The fastest compound gear in our servo turns freely on another gear's spindle. Design its pinion, which also carries its wheel.

Along the axis, zero is the steel thrust face of the slower gear on that spindle. A bronze bush's flange faces it at 3.85 mm, and we want 0.15 mm of play between them. The spindle is 2.96 mm in diameter.

The pinion drives a wheel of 35 teeth, module 0.4, shift -0.4, at 0.3 to 1.9 mm, with 9.4 mm between axes and a ratio near 2.92. The wheel it carries is 1.1 mm thick, has 14.5 mm outside diameter, is not hardened, and starts at 2.3 mm.

Torque between the two is 0.16 N m at stall. Running free, the pinion turns at 4,230 rpm and the spindle at 443 rpm the same way. Grease is present. A hob cannot cut up against a larger wheel, and hobbing is all we have. 1,500 a year.

Because the hob needs run-out, pinion and wheel are two pieces. The ratio and centre distance give 12 teeth with a shift of +0.4.

The blank is hobbed over its full 3.7 mm, which is the 3.85 mm room less the end play. The first 2.3 mm are working teeth, 5.9 mm across. On the other 1.4 mm the teeth are turned down to 5.0 mm. They form a spline for the soft wheel to press onto, and the step between the two is its shoulder. The spline stands 0.3 mm past the wheel, so the pinion and not the wheel meets the bush.

The bore is 3.0 mm, with 0.04 mm of play on the spindle, since pressing on the wheel closes it a little. That leaves 0.56 mm of steel under the tooth roots.

Relative to the spindle it slides at about 3,800 rpm, so I use 16MnCr5, case-hardened and ground. Both ends of the bore have 0.2 mm chamfers.

The model, in CadQuery:

```python
"""First pinion. z = 0 is the wheel's shoulder, 2.3 mm from the brief's zero; +Z points to the bush."""

import math
import cadquery as cq

COVER_T = 15
BOSS_AT = 4.3
DECK_SINK = 0.25
DECK_AT = COVER_T + DECK_SINK
END_PLAY = 0.15
# module, teeth, shift, backlash
PINIONS = [(0.3, 13, 0.4, 0.02), (0.4, 12, 0.4, 0.02), (0.4, 11, 0.4, 0.02), (0.6, 11, 0.4, 0.015), (0.8, 15, 0.25, 0.015)]  # motor, gears 1 to 4
PRESSURE_ANGLE, ROOT_ROUND = 20, 0.3
THRUST_T = 0.5
STACK_FRONT, STACK_REAR = BOSS_AT + THRUST_T, DECK_AT - THRUST_T - END_PLAY  # the room between the thrust faces, less the end play
PINION_AT = [(13.2, 16.5), (10.9, 13.2), (8.3, 11.2), (STACK_FRONT, 8.5), (8.1, STACK_REAR)]  # depths of the teeth; the wheels pass 0.4 apart
WHEEL_T = [None, 1.1, 1.6, 2.3, 3.2, 5.3]
STUB_D = [None, 5, 4.7, 6.9, 12.6]  # each pinion's teeth, turned down, are the spline by which the wheel on it drives it
SPIGOTS = {2: (5, 0.7), 3: (7.5, 1), 4: (13.2, 1.4)}
STUB_PROUD = [None, 0.3, 0, 0.1, 0.1]  # the first wheel's teeth pass over the flange of gear 2's bush
STUB_BREAK = 0.15
BORE_BREAK = 0.2
GEAR_1_BORE = 3


def polar(centre, distance, angle):
    return centre[0] + distance * math.cos(math.radians(angle)), centre[1] + distance * math.sin(math.radians(angle))


def tip_d(gear):
    module, teeth, shift, _ = gear
    return module * (teeth + 2 + 2 * shift)


def root_d(gear):
    module, teeth, shift, _ = gear
    return module * (teeth - 2.5 + 2 * shift)


def below(depth):
    return cq.Workplane("XY").workplane(offset=-depth)


def half_section(*points):
    """A profile of (radius, z) points, to revolve about Z."""
    return cq.Workplane("XZ").polyline(points).close()


def toothed(gear, outline):
    """Involute teeth, the first on +X."""
    module, teeth, shift, backlash = gear
    pressure = math.radians(PRESSURE_ANGLE)
    base, top, foot = module * teeth / 2 * math.cos(pressure), tip_d(gear) / 2, root_d(gear) / 2
    thickness = module * (math.pi / 2 + 2 * shift * math.tan(pressure)) - backlash
    involute = lambda angle: math.tan(angle) - angle
    half = lambda r: math.degrees(thickness / (module * teeth) + involute(pressure) - involute(math.acos(min(1, base / r))))
    start = max(base, foot + ROOT_ROUND * module)
    radii = (start, (start + top) / 2, top)
    outline = outline.moveTo(*polar((0, 0), start, -half(start)))
    for k in range(teeth):
        middle = 360 * k / teeth
        rising, falling = ([polar((0, 0), r, middle + way * half(r)) for r in radii] for way in (-1, 1))
        outline = (
            outline.threePointArc(rising[1], rising[2])
            .threePointArc(polar((0, 0), top, middle), falling[2])
            .threePointArc(falling[1], falling[0])
            .threePointArc(polar((0, 0), foot, middle + 180 / teeth), polar((0, 0), start, middle + 360 / teeth - half(start)))
        )
    return outline.close()


def stub_length(k):
    return WHEEL_T[k] + STUB_PROUD[k]


def pinion_length(k):
    return PINION_AT[k][1] - PINION_AT[k][0]


def press_seat(k):
    """Diameter and length of the step that wheel k is pressed on."""
    return SPIGOTS.get(k, (STUB_D[k], stub_length(k)))


def stub_profile(k):
    """(diameter, z) from the stub's end to the shoulder that the wheel seats on."""
    (d, length), top = press_seat(k), stub_length(k)
    spline = [(STUB_D[k] - 2 * STUB_BREAK, top), (STUB_D[k], top - STUB_BREAK), (STUB_D[k], length)] if k in SPIGOTS else []
    step = [(d - 2 * STUB_BREAK, length), (d, length - STUB_BREAK), (d, 0)]
    return [*dict.fromkeys(spline + step)]


k = 1
bore = GEAR_1_BORE

clear = tip_d(PINIONS[k])
turned_off = half_section(*[(d / 2, z) for d, z in stub_profile(k)], (clear, 0), (clear, stub_length(k))).revolve(360, (0, 0, 0), (0, 1, 0))

result = (
    toothed(PINIONS[k], below(pinion_length(k)))
    .extrude(pinion_length(k) + stub_length(k))
    .cut(turned_off)
    .faces("<Z")
    .workplane(origin=(0, 0, 0))
    .hole(bore)
    .edges("%CIRCLE")
    .filter(lambda edge: math.isclose(edge.radius(), bore / 2))
    .chamfer(BORE_BREAK)
)
```
